Keep two ball bearings from climbing out of their housing. The upper bearing's outer ring, Ø22, ends flush with the housing's top face, which is about 28 mm across, with a flat on one side 12.5 mm from the axis. Two bosses, 7 mm across and flush with that face, stand out from its round edge opposite each other, about a quarter turn from the flat. Each has an M3 thread in its middle, 15 mm from the axis.

The bearing's inner ring, 13.8 mm across, turns, and so does a 12 mm washer with a screw head on top of it; neither may be touched. Belts load the bearings sideways, so your part holds back only small tracking forces. It must come off for a bearing change. Dry, indoors, 4,000 a year.

Ring and housing are flush, so a flat plate covers both. I laser-cut it from 1.5 mm DC01 and plate it with zinc; there is nothing to bend or machine.

A Ø19 hole lets the plate lap 1.5 mm over the Ø22 outer ring, while the turning inner ring stays 2.6 mm away. The body is 26 mm wide, inside the housing's round edge and 0.5 mm over its flat. It tapers into two ears with a 4 mm radius round the screws, which makes it 38 mm long.

The two Ø3.4 holes take ordinary M3 screws, and these free the plate when removed. With such small axial forces two screws are plenty. The plate is the same either way up, so it can't be fitted wrongly.

CAD program (CadQuery, mm):

```python
"""Bearing retainer."""

import math
import cadquery as cq

CENTRE = (0, 0)
CLEAR = {3: 3.4, 4: 4.5, 5: 5.5, 8: 9}


def polar(radius, angles, about=CENTRE):
    return [(about[0] + radius * math.cos(math.radians(a)), about[1] + radius * math.sin(math.radians(a))) for a in angles]


def spaced(count, first=0):
    return [first + k * 360 / count for k in range(count)]


LIFT_WAY = 162.5
BRIDGE_HUB = 28
RETAINER_THICK, RETAINER_SCREWS = 1.5, polar(15, spaced(2, LIFT_WAY))
RETAINER_BORE = 19


def hull(arcs):
    """The outline that wraps circles (x, y, radius), given anticlockwise."""
    normals = []
    for (x0, y0, r0), (x1, y1, r1) in zip(arcs, arcs[1:] + arcs[:1]):
        normals.append(math.degrees(math.atan2(y1 - y0, x1 - x0) - math.acos((r0 - r1) / math.hypot(x1 - x0, y1 - y0))))
    spans = [polar(r, (a, a + (b - a) % 360 / 2, b), (x, y)) for (x, y, r), a, b in zip(arcs, normals[-1:] + normals, normals)]
    outline = cq.Workplane("XY").moveTo(*spans[0][0])
    for span, after in zip(spans, spans[1:]):
        outline = outline.threePointArc(span[1], span[2]).lineTo(*after[0])
    return outline.threePointArc(spans[-1][1], spans[-1][2]).close()


one, other = RETAINER_SCREWS
result = (
    hull([(*CENTRE, BRIDGE_HUB / 2 - 1), (*one, 4), (*CENTRE, BRIDGE_HUB / 2 - 1), (*other, 4)])
    .extrude(RETAINER_THICK)
    .faces(">Z")
    .workplane(origin=(0, 0, 0))
    .hole(RETAINER_BORE)
    .pushPoints(RETAINER_SCREWS)
    .hole(CLEAR[3])
)
```
